Four columns hold the top plate of a fogging robot 344 mm above the shelf that carries its tank; with 600 robots a year, that makes 2,400. Both plates are 3 mm thick with a 6.6 mm hole on each column's axis, 172 mm from the robot's centre, and at the tightest place 30 mm remain between the round tank and the outer cover. The plate squeezes the tank's foam seal and takes pushes on the mast above, so a column is pulled with up to 250 N, in air that may carry disinfectant mist.

A column that only has to keep two plates 344 mm apart needs no shape of its own, so stock profile is the cheapest answer: 20 × 20 mm aluminium T-slot, sawn to length and anodised against the mist. At 20 mm it leaves about 5 mm to tank and cover in the 30 mm gap.

The profile's core hole is 5 mm, which is the tapping size for M6. Each end is tapped 15 mm deep without drilling. An M6 × 16 screw through a 3 mm plate enters 13 mm, so it never reaches the end of the thread.

Strength decides nothing here. About 188 mm² of metal remain round the tapped hole, and 250 N / 188 mm² is 1.3 MPa. What matters is that the ends are sawn square and all four lengths agree, since the columns set how far the seal is squeezed.

The part in build123d (millimetres):

```python
"""Upright."""

from build123d import *

TAP_DRILL = {3: 2.5, 4: 3.3, 5: 4.2, 6: 5, 8: 6.8, 10: 8.5, 12: 10.5}
UP = (Align.CENTER, Align.CENTER, Align.MIN)
POST_THREAD = 15
UPRIGHT_W, UPRIGHT_L = 20, 344


def upright_section():
    """Stock 20 x 20 T-slot profile, slot 6, with a 5 mm core hole."""
    half = UPRIGHT_W / 2
    with BuildSketch() as profile:
        RectangleRounded(UPRIGHT_W, UPRIGHT_W, 1.5)
        with PolarLocations(0, 4):
            Polygon((half, -3), (half, 3), (8.2, 3), (8.2, 5.5), (7, 5.5), (4.5, 3), (4.5, -3), (7, -5.5), (8.2, -5.5), (8.2, -3), align=None,
                mode=Mode.SUBTRACT)
        Circle(TAP_DRILL[6] / 2, mode=Mode.SUBTRACT)
    return profile.sketch


with BuildPart() as upright:
    extrude(upright_section(), UPRIGHT_L)
    with Locations((0, 0, 0), (0, 0, UPRIGHT_L - POST_THREAD)):
        Cylinder(3, POST_THREAD, align=UP, mode=Mode.SUBTRACT)

result = upright.part
```
